Needed 400 times a year: the shaft that brings a belt's 2.9 N m through a housing wall to a mitre gear above a robot's tool flange. Distances count in mm from the flange's axis: the mitre gear, 10 mm bore with a 3 mm key, has its hub from 12 to 28 and then a 0.5 shim; a lip seal 14 x 28 x 7 sits from 45 to 52, a bearing 15 x 32 x 9 from 54 to 63, a belt pulley with a 15 mm bore and 5 mm key from 66 to 88, and an end bearing 15 x 28 x 7 from there to 95. The shaft goes in from the pulley's side with its bearing already on, the gear follows from the other end with an M4 end screw, and grease stands on the gear's side of the seal.

Assembly from one side fixes the order of steps. From the gear end the diameters grow, 10, 14, 15 and 19 mm, so the bearing passes over the seal track and stops at the 19 mm collar. Beyond the collar the shaft is 15 mm again for pulley and end bearing.

The mitre gear overhangs. Its teeth push with about 230 N, 41 mm from the step beside the bearing, which makes 35 MPa in the 14 mm part. At the 10 mm end the keyseat leaves about 8.2 mm of sound section. That is the weakest place: bending makes about 62 MPa there, and the twist under 30.

42CrMo4 has ample strength for that and takes a hardened seal track, which is ground together with the bearing seat. The bearing seat is 0.01 mm over size for a tight ring, and the keyed seats are 0.02 under, so that the hubs slide on. The piece is turned from both ends, then gets two keyseats, 14 and 16 mm long.

The part in CadQuery (millimetres):

```python
"""Cross shaft."""

import math
import cadquery as cq

SLIP, TIGHT = -0.02, 0.01  # on the shaft: under a keyed hub, and ground to k5 under a bearing
SHIM = 0.5  # chosen at assembly from 0.2 to 0.8, for a bevel pair's backlash or a shaft's end float
SEALS = {"Cross seal": (14, 28, 7)}
PITCH = {4: 0.7}
TAP_DRILL = {4: 3.3}
KEYS = {10: (3, 3, 1.8, 1.4), 15: (5, 5, 3, 2.3)}  # DIN 6885 by shaft: width, height, depth in shaft, depth in hub


def bevel_tip(module, teeth, mate, face):
    """Where its shaft ends, so that the end screw clamps the hub."""
    angle = math.atan2(teeth, mate)
    distance = module * teeth / 2 / math.sin(angle)
    share = 1 - face / distance
    toe = round(share * (distance * math.cos(angle) + 1.6 * module * math.sin(angle)), 1)
    return toe + 0.5


MITRE_BORE, MITRE_BACK = 10, 28  # back is the distance from the apex to the back of its hub
MITRE_TIP = bevel_tip(1.5, 20, 20, 6)
SIDE_FLOOR = 63
SHAFT_BEARING = (15, 32, 9)
END_BEARING = (15, 28, 7)


def spin(profile):
    """Revolves a half section of corners (radius, level)."""
    return cq.Workplane("XZ").polyline(profile).close().revolve(360, (0, 0, 0), (0, 1, 0))


def keyseat(shaft, middle, length):
    width, depth = KEYS[shaft][0], KEYS[shaft][2]
    return (
        cq.Workplane("YZ")
        .workplane(offset=shaft / 2 - depth)
        .center(0, middle)
        .slot2D(length, width, 90)
        .extrude(depth)
    )


def stepped(steps, edge=0.5):
    """A shaft's half section from (diameter, from, to); each step up has a lead-in."""
    out = []
    for k, (d, a, b) in enumerate(steps):
        before, after = steps[k - 1][0] if k else 0, steps[k + 1][0] if k + 1 < len(steps) else 0
        first, last = (min(edge, round((d - other) / 4, 2)) for other in (before, after))
        out += [(d / 2 - first, a), (d / 2, a + first)] if first > 0.2 else [(d / 2, a)]
        out += [(d / 2, b - last), (d / 2 - last, b)] if last > 0.2 else [(d / 2, b)]
    return [(0, steps[0][1]), *out, (0, steps[-1][2])]


PULLEY_Y, PULLEY_L = SIDE_FLOOR + 3, 22
PULLEY_END, PULLEY_KEY = (15 + SLIP, PULLEY_Y, PULLEY_Y + PULLEY_L + END_BEARING[2]), (15, PULLEY_Y + 11, 16)  # pulley and end bearing slide off
CROSS_BEARING_Y = SIDE_FLOOR - SHAFT_BEARING[2]
CROSS_SHAFT_STEPS = [
    (MITRE_BORE + SLIP, MITRE_TIP, MITRE_BACK + SHIM),
    (SEALS["Cross seal"][0], MITRE_BACK + SHIM, CROSS_BEARING_Y - 0.5),
    (SHAFT_BEARING[0] + TIGHT, CROSS_BEARING_Y - 0.5, SIDE_FLOOR),
    (19, SIDE_FLOOR, PULLEY_Y),
    PULLEY_END,
]
MITRE_KEY = (MITRE_BORE, 20.4, 14)


def nose_thread(steps, size=4, thread=11):
    level = steps[0][1]
    r = TAP_DRILL[size] / 2
    depth = thread + 3 * PITCH[size]
    return spin([
        (0, level),
        (size / 2, level),
        (size / 2, level + thread),
        (r, level + thread),
        (r, level + depth),
        (0, level + depth + r * math.tan(math.radians(20))),
    ])


result = (
    spin(stepped(CROSS_SHAFT_STEPS))
    .cut(nose_thread(CROSS_SHAFT_STEPS))
    .cut(keyseat(*MITRE_KEY))
    .cut(keyseat(*PULLEY_KEY))
)
```
